This piece joins a robot's shoulder housing to its upper arm tube. Datum: the housing's mouth, on the common axis; distances in mm.

The housing, 170 across, has a socket of 154 bore and 16 deep. 24 sunk M5 x 16 screws come in radially through its wall, 8 below the mouth, every 15 degrees from 7.5. A rubber band, in a seat 166 across and 16 wide from the mouth, covers their heads and seals their holes. A 6 mm dowel stands 8 out of the socket's floor, 71.5 from the axis, at 180 degrees.

The tube is 130 x 8 in aluminium. Its end is bored to 115.5 for 60 deep, and its end face lies 95 from the mouth.

The joint passes 900 N m in bending at worst. A cable harness with its plugs runs through the middle. Dust and spray must stay out at the mouth. 80 a year.

Welding would soften the aluminium tube and pull it out of line, so I bond this piece into it. It is turned from hollow bar in 6061-T6, the outside falling from 170 mm at the housing to 130 at the tube.

The spigot in the tube is 58 mm long and 115.3 across, which leaves 0.2 for the adhesive. In bending, the peak shear in the bond is 900,000 / (π x 57.7² x 58) = 1.5 MPa, low for a structural epoxy. A shoulder stops the tube's end face and sets the arm's length.

At the other end a 153.94 mm spigot enters the socket and stops 0.5 short of its floor, so the rim seats on the mouth. Its wall is 11 mm, enough for the 24 M5 threads. A reamed hole takes the dowel, and an O-ring groove lies between screws and mouth.

The bore is nowhere under 109 mm, so plugs pass easily. It is anodised, except on the faces that carry the arm's earth to housing and tube.

The model, in CadQuery:

```python
"""Upper arm root. Its z runs from the mouth that takes it toward the tube."""

import cadquery as cq

SLIP = 0.06
PILOT = 0.02
GROOVE_W = 2
GROOVE_DEPTH = 1.2
GROOVE_AT = 1.2
EDGE = 0.4

# The large joint's socket
branch_d = 170
band = 16
socket = 154
radial_d, radial_count = 5, 24
pin_d, pin_length = 6, 16
pocket = 132

tube_d, tube_wall = 130, 8
rim, length = 22, 95  # the flared ends are turned, and bonded into the tube
COLLAR_SPIGOT, COLLAR_WALL, COLLAR_GLUE = 0.45, 3, 0.2  # the spigot's length in tube diameters, its wall, and its play
TUBE_SKIM = 1.5

# One dowel in the floor of each socket clocks the spigot, and lines up its screw holes.
pin_x = -(socket + pocket) / 4

r = tube_d / 2
spigot = (socket - SLIP) / 2
front = 0.5 - band
end = length + round(COLLAR_SPIGOT * tube_d)
inside = (tube_d + TUBE_SKIM) / 2 - tube_wall - COLLAR_GLUE / 2
bore = inside - COLLAR_WALL

# The half section, with a lead-in on each square outer corner
profile = [
    (pocket / 2, front + EDGE), (pocket / 2 + EDGE, front),
    (spigot - EDGE, front), (spigot, front + EDGE),
    (spigot, 0),
    (branch_d / 2 - EDGE, 0), (branch_d / 2, EDGE),
    (branch_d / 2, rim),
    (r, length - 4),
    (r, length - EDGE), (r - EDGE, length),
    (inside, length),
    (inside, end - EDGE), (inside - EDGE, end),
    (bore + EDGE, end), (bore, end - EDGE),
    (bore, length - 4),
    (pocket / 2, rim + 2),
]
piece = cq.Workplane("XZ").polyline(profile).close().revolve(360, (0, 0), (0, 1))

# O-ring groove, between the mouth and the radial screws
floor = socket - 2 * GROOVE_DEPTH
groove = (
    cq.Workplane("XY", origin=(0, 0, -GROOVE_AT - GROOVE_W))
    .circle(floor / 2 + 2 * GROOVE_DEPTH)
    .circle(floor / 2)
    .extrude(GROOVE_W)
)
piece = piece.cut(groove)

# Dowel hole, with its drill point
ream_d, ream_depth = pin_d + PILOT, pin_length / 2 + 2
dowel = (
    cq.Workplane("XZ", origin=(pin_x, 0, front))
    .polyline([(0, -0.2), (ream_d / 2, -0.2), (ream_d / 2, ream_depth), (0, ream_depth + 0.3 * ream_d)])
    .close()
    .revolve(360, (0, 0), (0, 1))
)
piece = piece.cut(dowel)

# Tapped holes through the spigot's wall, for the screws that lie under the band
screw = (
    cq.Workplane("YZ", origin=(pocket / 2 - 1, 0, -band / 2))
    .circle(radial_d / 2)
    .extrude((socket - pocket) / 2 + 2)
)
for k in range(radial_count):
    piece = piece.cut(screw.rotate((0, 0, 0), (0, 0, 1), (k + 0.5) * 360 / radial_count))

result = piece
```
